A drone's electronics sit in an open-topped nylon box under a screwed plastic cover. Something has to keep dust and rain out between the two.

- The box's rim is flat and 3 mm wide. Its outer corners, from the centre, are (55.6, 164.2), (114.4, 130.2), (132, 60) and (170, 29) mm, mirrored about both axes and rounded to 8 mm.
- The cover's flange lies 2 mm above the rim. Six hard seats inside the rim fix that gap, so the screws cannot close it further.
- The cover's skirt hangs 0.6 mm outside the rim.
- The cover comes off for service and goes back on many times.
- 500 a year.

The gap is fixed at 2 mm, so the seal has to fill it by its own spring. I choose closed-cell foam 3 mm thick: it is squeezed by a third and does not soak up water.

It is one closed ring that follows the rim, so there is no joint to leak. The band is 3.2 mm wide. Its inner edge matches the rim's, and its outer edge stands 0.2 mm proud, which covers the rim fully and still leaves 0.4 mm to the skirt.

The rim is flat and has no groove, so a loose band 3.2 mm wide would slip off it when the cover comes off or goes back on. I therefore choose foam with a self-adhesive backing over the whole of one face. That face is stuck to the clean, dry rim, and the cover lifts off the other.

A steel-rule die cuts it from sheet in one stroke. The die is cheap, and it holds a narrow band like this better than a knife by hand.

The part in build123d (millimetres):

```python
"""Canopy gasket."""

from build123d import *

ARM_STEP = 60
FACE_R, FACE_HALF, SIDE_HALF, WAIST = 170, 34, 29, (132, 60)
BODY_WALL = 3
BODY_CORNER = 8
GASKET_T = 3  # closed-cell foam; its face at z = 0 is self-adhesive and sticks to the rim


def turned(point, degrees):
    return tuple(Vector(point).rotate(Axis.Z, degrees))[:len(point)]


def both_sides(points):
    """An outline from its right half, which is listed from front to back."""
    return [*points, *((-x, y) for x, y in reversed(points))]


def outline(points, radius=0.0, inset=0.0):
    """A polygon with rounded corners, set in from the given points."""
    with BuildSketch() as sketch:
        area = sum(a[0] * b[1] - a[1] * b[0] for a, b in zip(points, points[1:] + points[:1]))
        Polygon(*(points if area > 0 else points[::-1]), align=None)
        if inset:
            offset(amount=-inset, kind=Kind.INTERSECTION)
        if radius:
            fillet(sketch.vertices(), radius)
    return sketch.sketch


def body_outline(inset=0.0):
    right = [turned((FACE_R, -FACE_HALF), -ARM_STEP), turned((FACE_R, FACE_HALF), -ARM_STEP), (WAIST[0], -WAIST[1]), (FACE_R, -SIDE_HALF)]
    return outline(both_sides(right + [(x, -y) for x, y in reversed(right)]), max(BODY_CORNER - inset, 3), inset)


with BuildPart() as gasket:
    with BuildSketch():
        add(body_outline(-0.2))
        add(body_outline(BODY_WALL), mode=Mode.SUBTRACT)
    extrude(amount=GASKET_T)

result = gasket.part
```
